A small servo rotor turns at up to 5,000 rpm and is balanced by removing metal at both ends. We need the ring that gives up that metal.

It sits on a steel shaft seat of 9.025 h6, directly against the end of the magnets, which lie between radius 7.3 and 9.4. It must not lead their flux from pole to pole. The front ring also spaces the rotor core exactly 2.0 mm from a 10.5 mm shaft collar. At the rear there are 2.5 mm before the bearing.

Stay inside the rotor's 19.05 mm diameter, as the stator bore is 19.7 mm. The ring has to stay tight with shaft and ring 100 °C above room temperature. Both ends use the same part, so 120,000 a year.

Steel would short-circuit the magnets it touches. Brass C360 is non-magnetic, heavy enough to make small cuts count, and quick to turn from bar.

The ring is 18 mm across, about 0.5 mm inside the rotor's surface all round, which keeps the metal to be cut far from the axis. It is 2.0 mm thick, as the front spacing demands, and leaves 0.5 mm before the rear bearing.

Brass grows more than steel. Over 9 mm and 100 °C the fit loses about 0.008 mm. The bore is therefore 8.99 H7: at the loosest limits it is still 0.011 mm tight when cold, and stays just tight when hot. Chamfers of 0.3 mm on both sides lead it onto the seat either way round.

The part in CadQuery (millimetres):

```python
"""Balance ring."""

import cadquery as cq

LEAD_IN = 0.3
SEAT_D = 9
BALANCE_D, BALANCE_T, BALANCE_BORE = 18, 2, SEAT_D - 0.01  # tighter than the rotor core's 9 mm bore, as brass grows more than the shaft


def half_section(points):
    """Radius and height pairs, to revolve about z."""
    return cq.Workplane("XZ").polyline(points).close()


def ring_section(bore, outside, length, edge=LEAD_IN):
    r, R = bore / 2, outside / 2
    return half_section([(r + edge, 0), (R - edge, 0), (R, edge), (R, length - edge), (R - edge, length), (r + edge, length), (r, length - edge), (r, edge)])


ring = ring_section(BALANCE_BORE, BALANCE_D, BALANCE_T).revolve(360, (0, 0, 0), (0, 1, 0))

result = ring
```
